You have the back half of a toy robot's body, 40,000 a year. Datum: seam y = 0, rear positive; z from the floor.

- Front half: a 1.3 mm lip round the seam. Its 5.8 mm screw bosses end at (x, y, z) = (0, -15.1, 109), (±22, -12.3, 186), (±32, -10, 131), for 2.9 mm screws from behind.
- Neck: upright 17 mm journal, z 188.5 to 200.5. Hips: 17 mm journals along x at z 95, from x = ±13.75 inward 12 mm. All have 22 mm flanges inside the body. They must turn stiffly: 0.05 N m at least.
- Thighs sweep 25 mm round the hip axis beyond x = ±14.
- Arms: barrels on the x axis at z 176.5, from x = ±55.8 to ±66.5, bore 38 mm with 60 flutes 0.7 deep. Hold each against 0.05 N m. The front half's 11 mm pegs, on the same axis, keep the arms on; from x = ±56.1 outward, they and their ribs reach back to y 5.5 and need room.
- Sound unit: 43 × 50.3 mm, centre z 151, back face y 26.5; lugs at x = ±27.5 screw on at y 14.6.

Children drop it from 1.4 m.

The shell has to spring, because it is half of a clamp, and it has to survive drops. That points to PP, injection moulded and drawn to the rear, with a 1.5 mm wall.

- **Clamp:** the bores are the journals' own 17 mm. The seam is cut back 0.8 mm by the hips and 0.3 by the neck. The well floors sit 1.1 and 0.3 mm short of the front's bosses, so the screws bend the shells down onto the journals. A second seat in a rib, 10.5 mm in from each face, steadies each journal.
- **Arms:** a half spigot of 18.8 mm radius fills each barrel with 0.2 mm play. A 1 mm thick tongue in its window has a nose that reaches 0.6 mm into a flute. It is unloaded at rest, so it takes no set.
- **Screws:** 6.2 mm wells hide the heads, and a cup under each centres its boss.
- **Sound unit:** a walled bay surrounds it closely, and two bosses take its lugs.

The part in build123d (millimetres):

```python
"""Torso rear."""

import functools
import math
from bisect import bisect
from itertools import accumulate
from build123d import *

WALL = 1.5  # of all shells
DRAFT, RIB_DRAFT = 1, 0.55
SLOPE, RIB_SLOPE = math.tan(math.radians(DRAFT)), math.tan(math.radians(RIB_DRAFT))
RIB = 0.75  # at its free edge
LIP_H, LIP_T = 1.3, 0.72  # round the seam of each front shell
FRONT, REAR = -1, 1
HEIGHT = 320
NECK_Z = 200.5
SHOULDER_Z = 176.5
BUTTON_Z = 163
HIP_Z = 95
JOURNAL_D = 17
JOURNAL_L = 12
FLANGE_D = 22
SEAT_DEEP = 10.5
CLAMP_W = 80
NECK_GAP = 0.3
HIP_GAP = 0.8
HIP_DRAW = 1.1
BOSS_D, PILOT_D, CLEAR_D, WELL_D, WELL_FLOOR = 5.8, 2.4, 3.2, 6.2, 2
HIP_SCREW, NECK_SCREWS, WAIST_SCREWS = (0, -14, 109), [(-22, -12, 186), (22, -12, 186)], [(-32, -10, 131), (32, -10, 131)]
TORSO_SCREWS = [HIP_SCREW, *NECK_SCREWS, *WAIST_SCREWS]
SHOULDER_X = 55.5
CHEST_HALF = [(20, 130, 196.7, 42.5, 32, 2.9), (34, 131, 195.3, 38, 29.5, 2.8), (42, 133, 193, 31.5, 25.5, 2.6), (47, 138, 190, 24.5, 20.5, 2.4),
              (50.3, 146.5, 186, 16, 14, 2.2), (51.8, 160, 180, 8, 8, 2)]
CHEST = [*((-x, *rest) for x, *rest in CHEST_HALF[::-1]), (0, 130, 197, 44, 33, 2.9), *CHEST_HALF]  # along x
BELLY = [(z, -half, half, front, rear, 2.8) for z, half, front, rear in (
    (80, 40, 5, 5), (81.5, 40, 12, 11), (85, 40.5, 18.5, 16.5), (93, 41.3, 25.5, 22), (105, 42, 31, 26), (118, 43, 34.3, 28), (130, 44.5, 35.8, 29), (150, 46.3, 38, 29.5))]  # along z
SHOULDER = [(x, SHOULDER_Z - r, SHOULDER_Z + r, r, r, 2) for x, r in ((24, 18), (40, 20.3), (53, 21.7), (54.7, 21.5), (SHOULDER_X, 20.5))]  # along x
COLLAR = [(z, -r, r, r, r, 2) for z, r in ((187, 28.5), (197, 27.6), (199.6, 27), (NECK_Z, 25.5))]  # along z
PELVIS_W, WAIST_Z, HIP_CORNER, HIP_EDGE = 27.5, 120.5, 9, 2
BELT_Z, BELT_FALL, BELT_PROUD = 131.5, 11, 1
LABEL_Z = 128.5
LABEL_Y = -37.8
LABEL_W = 39
LABEL_H = 23.5
LABEL_TILT = 5
SPIGOT_R, SPIGOT_X = 18.8, 66  # the journal inside each arm's barrel
CLICK_H = 0.7
BARREL_PLAY = 0.2
TONGUE_W, TONGUE_T, TONGUE_Y, WINDOW_W = 8.4, 1, 16.9, 11.8  # it rests unloaded in a flute, and so takes no set
UNIT_W = 43
UNIT_H = 50.3
LID_Y = 26.5
KEY_V = 12
UNIT_Z = BUTTON_Z - KEY_V
UNIT_LUG_X = 27.5
UNIT_LUG_Y = 12
UNIT_LUG_T = 2.6


def smooth(rows, count):
    """So many rows at even steps, on curves that pass through the given ones."""
    steps = [math.hypot(b[0] - a[0], max(abs(v - u) for u, v in zip(a[1:4], b[1:4]))) for a, b in zip(rows, rows[1:])]
    rates = [[(v - u) / h for u, v in zip(a, b)] for a, b, h in zip(rows, rows[1:], steps)]
    blend = lambda p, q, g, h: math.copysign(min(abs(v := (p * h + q * g) / (g + h)), 2.5 * abs(p), 2.5 * abs(q)), v)
    slopes = [rates[0], *([blend(p, q, g, h) for p, q in zip(a, b)] for a, b, g, h in zip(rates, rates[1:], steps, steps[1:])), rates[-1]]
    run, out = [0, *accumulate(steps)], []
    for i in range(count):
        k = min(bisect(run, s := run[-1] * i / (count - 1)), len(steps)) - 1
        t, h = (s - run[k]) / steps[k], steps[k]
        out.append([(1 + 2 * t) * (1 - t) ** 2 * a + t * (1 - t) ** 2 * h * p + t * t * (3 - 2 * t) * b + t * t * (t - 1) * h * q
                    for a, b, p, q in zip(rows[k], rows[k + 1], slopes[k], slopes[k + 1])])
    return out


def rolled(rows, inset, ends):
    """The rows that a ball of radius inset leaves as it rolls inside the given ones (outside, if negative), cut short by ends."""
    fine, out, way = smooth(rows, 900), [], math.copysign(1, inset)
    first, last = rows[0][0] + ends, rows[-1][0] - ends
    for k in range(31):
        s = first + (last - first) * (1 - math.cos(math.pi * k / 30)) / 2
        near = [(r, math.sqrt(inset ** 2 - (r[0] - s) ** 2)) for r in fine if abs(r[0] - s) < abs(inset)]
        edges = [sign * way * min(sign * way * r[i] - lift for r, lift in near) for i, sign in ((1, -1), (2, 1), (3, 1))]
        out.append([s, *edges, max(near, key=lambda pair: pair[1])[0][4]])
    return out


def section(row, side, along, past, tilt):
    """Half a superellipse on one side of the seam; it leans in by the draft and starts a little past the seam."""
    station, low, high, depth, power = row
    half, depth, lean = (high - low) / 2, depth + past, 1.3 * SLOPE

    def point(across, out):
        across, out = (low + high) / 2 + across, out - past
        return Vector(across, side * out, station + tilt * out) if along == "z" else Vector(station + tilt * out, side * out, across)

    turns = [k * math.pi / 400 for k in range(401)]
    rise = [depth * math.sin(t) ** (2 / power) if 0 < k < 400 else 0 for k, t in enumerate(turns)]
    fine = [point((half - lean * (r - past)) * math.copysign(abs(math.cos(t)) ** (2 / power), math.cos(t)), r) for t, r in zip(turns, rise)]
    run = [0, *accumulate((b - a).length for a, b in zip(fine, fine[1:]))]
    spots = [(bisect(run, s := run[-1] * k / 12) - 1, s) for k in range(1, 12)]
    points = [fine[0], *(fine[i] + (fine[i + 1] - fine[i]) * ((s - run[i]) / (run[i + 1] - run[i])) for i, s in spots), fine[-1]]
    ways = [(point(-lean, way) - point(0, 0)).normalized() * (run[-1] / 12) for way in (1, -1)]
    return Wire([Edge.make_spline(points, ways, parameters=list(range(13)), scale=False), Edge.make_line(points[-1], points[0])])


def sculpt(rows, side, along, inset=0, past=0.5, proud=0):
    """The front or rear half of a smooth body, lofted through its rows; its flat ends have draft too, and stay where they are if it stands proud."""
    ends, inset = max(inset, 0), inset - proud
    middle, reach = (rows[0][0] + rows[-1][0]) / 2, (rows[-1][0] - rows[0][0]) / 2
    rows = [(*r[:3], r[3], r[5]) if side == FRONT else (*r[:3], r[4], r[-1]) for r in rows]
    rows = smooth(rolled(rows, inset, ends) if inset else rows, 25 if reach > 45 else 15)
    return Solid.make_loft([section(r, side, along, past + 0.11 * inset, 0.7 * SLOPE * (middle - r[0]) / reach) for r in rows])


def outline(corners, inset=0):
    """A closed wire through corners (u, v, radius), drawn in by inset all round."""
    points = [Vector(*c[:2]) for c in corners]
    hand = math.copysign(1, sum(a.cross(b).Z for a, b in zip(points, points[1:] + points[:1])))
    bends = []
    for before, at, after, corner in zip(points[-1:] + points, points, points[1:] + points[:1], corners):
        into, out = (at - before).normalized(), (after - at).normalized()
        turn = math.atan2(into.cross(out).Z, into.dot(out))
        at += Vector(0, 0, hand).cross(into + out).normalized() * (inset / math.cos(turn / 2))
        radius = max(corner[2] - inset * math.copysign(1, turn * hand), 0.3) if corner[2] else 0
        leg = radius * abs(math.tan(turn / 2))
        bends.append((at - into * leg, at + (out - into).normalized() * radius * (1 / math.cos(turn / 2) - 1), at + out * leg))
    edges = []
    for bend, following, corner in zip(bends, bends[1:] + bends[:1], corners):
        if corner[2]:
            edges.append(Edge.make_three_point_arc(*bend))
        edges.append(Edge.make_line(bend[2], following[0]))
    return Wire(edges)


def level(axis, at):
    """The sketch plane square to an axis: (y, z) on x, (x, z) on y, (x, y) on z."""
    return {"x": Plane.YZ.offset(at), "y": Plane.XZ.offset(-at), "z": Plane.XY.offset(at)}[axis]


def drafted(corners, axis, start, end, inset=0, draft=DRAFT):
    """An outline drawn along an axis from start, where it has its size, to end, where the draft has made it smaller."""
    narrowing = abs(end - start) * math.tan(math.radians(draft))
    return Solid.make_loft([level(axis, start) * outline(corners, inset), level(axis, end) * outline(corners, inset + narrowing)], ruled=True)


def turned(corners, axis="z", at=(0, 0, 0), inset=0):
    """A profile of (radius, station, corner radius), turned about an axis through at."""
    profile = Face(Plane.XZ * outline([(*c, 0)[:3] for c in corners], inset))
    place = {"x": Rot(0, 90, 0) * Rot(0, 0, 37), "y": Rot(-90, 0, 0) * Rot(0, 0, 37), "z": Rot(0, 0, 37)}[axis]
    return Pos(*at) * place * Solid.revolve(profile, 360, Axis.Z)


def rod(d, axis, start, end, at=(0, 0, 0), draft=0):
    """A round bar from start, where it has the diameter d, to end."""
    return turned([(0, start), (d / 2, start), (d / 2 - abs(end - start) * math.tan(math.radians(draft)), end), (0, end)], axis, at)


def frame(u0, u1, v0, v1, radius=0):
    return [(u0, v0, radius), (u1, v0, radius), (u1, v1, radius), (u0, v1, radius)]


def flipped(corners):
    return [(-u, v, radius) for u, v, radius in corners[::-1]]


def moved(corners, du, dv):
    return [(u + du, v + dv, radius) for u, v, radius in corners]


def both_sides(corners):
    return corners + flipped(corners)


def on_face(edges, skin):
    """Those edges that lie on the curved face of a sculpted body."""
    face = max(skin.faces(), key=lambda f: abs(f.center().Y))
    return [e for e in edges if face.distance_to(e @ 0.5) < 0.01]


def relief(skin, stencil, radius):
    """What a stencil leaves of a skin, with its edge on that skin rounded."""
    pad = (skin & stencil).solid()
    return pad.fillet(radius, on_face(new_edges(skin, stencil, combined=pad), skin))


def seam_side(side):
    return Keep.TOP if side == FRONT else Keep.BOTTOM


def past_seam(side, at=0):
    """All that lies on the other half's side of the seam."""
    return Solid.make_box(400, 100, 500, Plane((-200, at - 100 * (side == REAR), -50)))


def within(skin, side, inset=WALL - LIP_T):
    """What ribs and bosses may fill: the inside of a half shell, and what lies past its seam."""
    return skin(side, inset) + past_seam(side, 0.4 * side)


def lip(skin, side, room=0.15):
    """The lip that a front shell carries round its seam, or the rebate that takes it in the rear shell."""
    rim = lambda inset: max(skin(FRONT, inset).faces().filter_by(Plane.XZ), key=lambda f: f.area).outer_wire()
    if side == FRONT:
        return Solid.extrude(Face(rim(WALL - LIP_T), [rim(WALL)]), (0, LIP_H, 0))
    return Solid.extrude(Face(rim(WALL - LIP_T - 0.06)).translate((0, -1, 0)), (0, LIP_H + 1 + room, 0))


def boss(at, side, d=BOSS_D, pilot=PILOT_D):
    """A tube from its top at `at` to the wall on that side, with a lead-in for its screw."""
    taper = 40 * RIB_SLOPE
    return turned([(pilot / 2 - taper, 40 * side), (pilot / 2, 0.4 * side), (pilot / 2 + 0.3, 0), (d / 2, 0), (d / 2 + taper, 40 * side)], "y", at)


def well(at, wall=0):
    """The hollow in a rear shell down which a screw goes; with a wall, the tube round it, which cups its boss."""
    r, floor = WELL_D / 2 + wall, WELL_FLOOR - 2.7 * wall
    return turned([(0, floor), (r, floor), (r + 40 * SLOPE, 60), (0, 60)], "y", at)


def screw_way(at):
    """The well, the hole in its floor and the cup for the boss."""
    return [well(at), turned([(0, -3), (BOSS_D / 2 + 0.25, -3), (BOSS_D / 2 + 0.1, 0), (CLEAR_D / 2, 0), (CLEAR_D / 2, 3), (0, 3)], "y", at)]


def rib(corners, side, start=0):
    """A rib or shelf along the draw, from its free edge near the seam to the wall on that side."""
    return drafted(corners, "y", side * max(start, 0.5 if side == FRONT else LIP_H + 0.3), 62 * side, draft=-RIB_DRAFT)


def hip_room(sign, side, inset=0):
    """The notch under the waist in which a thigh turns."""
    notch = [(PELVIS_W / 2, 70, 0), (70, 70, 0), (70, WAIST_Z, 0), (PELVIS_W / 2, WAIST_Z, HIP_CORNER)]
    return drafted(notch if sign > 0 else flipped(notch), "y", -2 * side, 50 * side, 0.03 - inset, -DRAFT)


LABEL_PLANE = Plane((0, LABEL_Y, LABEL_Z), x_dir=(1, 0, 0), z_dir=(0, -math.cos(math.radians(LABEL_TILT)), -math.sin(math.radians(LABEL_TILT))))


@functools.cache
def torso_skin(side, inset=0):
    """The outside of a torso half without the relief on its chest, or the face that lies inset under it."""
    with BuildPart() as skin:
        add(sculpt(BELLY, side, "z", inset, 0.8))
        belt = [(-3 * side, 70, 0), (45 * side, 70, 0), (45 * side, BELT_Z - 45 * math.tan(math.radians(BELT_FALL)), 0), (-3 * side, BELT_Z + 0.6, 0)]
        proud, stencil = sculpt(BELLY, side, "z", inset, 1.2, BELT_PROUD), drafted(belt, "x", -60, 60, inset, 0)
        add(proud & stencil if inset else relief(proud, stencil, 0.7))
        add([hip_room(sign, side, inset) for sign in (-1, 1)], mode=Mode.SUBTRACT)
        fillet(on_face(skin.edges(Select.NEW), proud), HIP_EDGE - inset)
        add(sculpt(CHEST, side, "x", inset))
        shoulder = sculpt(SHOULDER, side, "x", inset, 1.4)
        add([shoulder, shoulder.mirror(Plane.YZ)])  # they meet the chest in a shallow crease
        add(sculpt(COLLAR, side, "z", inset, 1.7))
        r, end = SPIGOT_R - inset, SPIGOT_X - inset
        spigot = turned([(0, SHOULDER_X - 4), (r + 0.04, SHOULDER_X - 4), (r - 0.1, end + 0.1, max(0.9 - inset, 0)), (0, end + 0.1)], "x", (0, 0, SHOULDER_Z))
        spigot &= drafted(frame(0, end, 0, HEIGHT), "y", -side, 25 * side, draft=0.7)
        add([spigot, spigot.mirror(Plane.YZ)])
        if side == FRONT:  # the flat for the label
            for deep, wider in ((0, 0.8), (9, 3.5)):
                with BuildSketch(LABEL_PLANE.offset(-inset - deep)):
                    Ellipse(LABEL_W / 2 + wider - inset, LABEL_H / 2 + wider - inset)
            loft(ruled=True)
        split(bisect_by=Plane.XZ, keep=seam_side(side))
    return skin.part


def journal_seats(wider=0, reach=20):
    """The bores of the torso, of the journals' own size; toward the seam they open out as a lead-in."""
    r = JOURNAL_D / 2 + wider
    mouth = [(r - 0.8, -3.2, 0), (r + 0.5, 0, 0), (r - 0.8, 3.2, 0)]
    neck = rod(2 * r, "z", NECK_Z - JOURNAL_L, NECK_Z + reach) + drafted(both_sides(mouth), "z", NECK_Z - JOURNAL_L, NECK_Z + reach, draft=0)
    return [neck, Pos(0, 0, HIP_Z) * Rot(0, 90, 0) * (rod(2 * r, "z", -reach, reach) + drafted(both_sides(mouth), "z", -reach, reach, draft=0))]


def seat_ribs(side):
    """The inner seats of neck and hips, and the webs that tie the hips' screw to the walls of the pelvis."""
    _, y, z = HIP_SCREW
    webs = [rib(frame(sign * (BOSS_D / 2 - 0.5), sign * PELVIS_W / 2, z - RIB / 2, z + RIB / 2), side, 2 + HIP_DRAW - y if side == FRONT else LIP_H + HIP_GAP + 0.3) for sign in (-1, 1)]
    neck, hip, reach = NECK_Z - SEAT_DEEP, PELVIS_W / 2 - SEAT_DEEP, FLANGE_D / 2 + 0.5
    top = z - 4 if side == FRONT else z  # the hips' ribs pass under the screw's well in front, and join it behind
    return [rib(frame(-reach, reach, neck - RIB / 2, neck + RIB / 2), side), *(rib(frame(x - RIB / 2, x + RIB / 2, 75, top), side) for x in (-hip, hip)), *webs]


def torso_shell(side, pads=()):
    """What both torso halves have: wall, lip, and for neck and hips a seat in the wall and one in a rib."""
    with BuildPart() as shell:
        add(torso_skin(side))
        for pad in pads:
            add(pad)
        add(torso_skin(side, WALL), mode=Mode.SUBTRACT)
        add(lip(torso_skin, side, HIP_GAP + 0.05), mode=Mode.ADD if side == FRONT else Mode.SUBTRACT)
        add(Compound(seat_ribs(side)) & within(torso_skin, side))
        add(journal_seats(), mode=Mode.SUBTRACT)
        if side == FRONT:  # the lip stops short of each seat
            r = JOURNAL_D / 2 + 0.7
            add([drafted(gap, "y", 0, LIP_H + 1, draft=0) for gap in (frame(-r, r, NECK_Z - 3, NECK_Z + 1), frame(-20, 20, HIP_Z - r, HIP_Z + r))], mode=Mode.SUBTRACT)
        else:
            for low, high, gap in ((HIP_Z, BELT_Z, HIP_GAP), (SHOULDER_Z, HEIGHT, NECK_GAP)):
                add(drafted(frame(-CLAMP_W / 2, CLAMP_W / 2, low, high), "y", -1, gap, draft=0), mode=Mode.SUBTRACT)
    return shell.part


def spigot_window(wider=0, end=SPIGOT_X + 2):
    """The gap in the rear half of the left spigot, for the peg's root and the tongue."""
    return drafted(frame(SHOULDER_X + 0.3, end, SHOULDER_Z - WINDOW_W / 2, SHOULDER_Z + WINDOW_W / 2), "y", -1, SPIGOT_R + 1, -wider, RIB_DRAFT)


def shoulder_tongue():
    """The left one: its nose clicks from flute to flute, and keeps the arm's pose."""
    back, crest = TONGUE_Y + TONGUE_T, SPIGOT_R + BARREL_PLAY + CLICK_H - 0.1
    nose = [(back - 0.1, -1, 0), (crest - 0.8, -0.9, 0), (crest, -0.1, 0), (crest, 0.1, 0), (crest - 0.8, 0.9, 0), (back - 0.1, 1, 0)]
    ramps = [(SPIGOT_X - 4, back - 1, 0), (SPIGOT_X - 0.1, back - 1, 0), (SPIGOT_X - 0.2, crest - 0.9, 0), (SPIGOT_X - 1.8, crest + 0.1, 0), (SPIGOT_X - 3.6, crest + 0.1, 0)]
    with BuildPart() as tongue:
        add(drafted(frame(SHOULDER_X - 1, SPIGOT_X, -TONGUE_W / 2, TONGUE_W / 2, 0.8), "y", TONGUE_Y, back))
        add(drafted(nose, "x", SHOULDER_X, SPIGOT_X, draft=0) & drafted(ramps, "z", -2, 2, draft=0))
    return Pos(0, 0, SHOULDER_Z) * tongue.part


def unit_outline(inset=0):
    return frame(inset - UNIT_W / 2, UNIT_W / 2 - inset, inset - UNIT_H / 2, UNIT_H / 2 - inset, 4 - inset)


# the bay for the sound unit
bay, mouth, window, tongue = moved(unit_outline(), 0, UNIT_Z), LID_Y - 6, spigot_window(), shoulder_tongue()
with BuildPart() as torso:
    add(torso_shell(REAR))
    fittings = [drafted(bay, "y", mouth, 40, -1.1, -0.6), *(well(at, 1.3) for at in TORSO_SCREWS)]
    fittings += [boss((x, UNIT_LUG_Y + UNIT_LUG_T, UNIT_Z), REAR) for x in (-UNIT_LUG_X, UNIT_LUG_X)]
    add(Compound(fittings) & within(torso_skin, REAR))
    add(drafted(bay, "y", mouth - 1, 40, -0.2, 0.6), mode=Mode.SUBTRACT)
    add([way for at in TORSO_SCREWS for way in screw_way(at)], mode=Mode.SUBTRACT)
    add([window, window.mirror(Plane.YZ)], mode=Mode.SUBTRACT)
    add([tongue, tongue.mirror(Plane.YZ)])

result = torso.part
```
